- Keeps weld spatter and chips off the rod and wiper of a swing clamp. It moves with the arm: 21.3 mm up and down, and a 90° turn.
- Datum: the top of the fixed neck round the rod.
- Neck: 29.5 mm diameter, rising from a flat flange at −22.8 mm. It must stay overlapped at every height.
- Arm underside: +3.0 mm at the lowest position, +24.3 mm at the highest.
- Support: a steel ring under the arm, 25 mm across for its lowest 1.7 mm and 22 mm for the next 2.3 mm, up to the arm.
- Clamping force must not pass through this part.
- Around it at the bottom is a fixed ring, 46.5 mm inside.
- 1,500 a year.

The length has almost no freedom. Raised, the rim must still hang below the neck's top; lowered, it must not strike the flange. A height of 24.8 mm, hung 0.3 mm under the arm, gives 0.8 mm of overlap at the top, chamfers included, and 0.7 mm of clearance at the bottom.

It is a plain cup turned from 6061-T6 bar and left bare. That needs no tool, and a part that carries nothing can be light.

Inside, 30.5 mm leaves 0.5 mm round the neck, enough for the rod's play and bending yet a poor path for spatter. The wall is 1.5 mm, which makes it 33.5 mm outside, well within the fixed ring.

The top is 2 mm thick with a 22.1 mm hole. It drops over the ring's smaller diameter and rests on the flange, where it is glued. The upper edge is rounded to R1.5.

The model, in CadQuery:

```python
"""Weld cover, top up, with its open rim on z = 0.

From the brief's datum, the neck's top, the rim lies at -22.1 mm lowered and at -0.8 mm raised.
"""

import cadquery as cq

LEAD_IN = 0.5
BREAK = 0.3
COVER_D, COVER_H, COVER_EDGE_R = 33.5, 24.8, 1.5
COVER_ID = 30.5
COVER_TOP_T = 2
ARM_SEAT_D = 22
COVER_HOLE_D = ARM_SEAT_D + 0.1

ceiling = COVER_H - COVER_TOP_T
cover = (
    cq.Workplane("XY")
    .circle(COVER_D / 2)
    .extrude(COVER_H)
    .faces(">Z")
    .edges()
    .fillet(COVER_EDGE_R)
    .faces("<Z")
    .workplane()
    .hole(COVER_ID, ceiling)
    .faces("<Z")
    .edges()
    .chamfer(BREAK)
    # Hole for the arm seat
    .copyWorkplane(cq.Workplane(cq.Plane((0, 0, ceiling), (1, 0, 0), (0, 0, -1))))
    .cskHole(COVER_HOLE_D, COVER_HOLE_D + 2 * LEAD_IN, 90, COVER_TOP_T)
)

result = cover
```
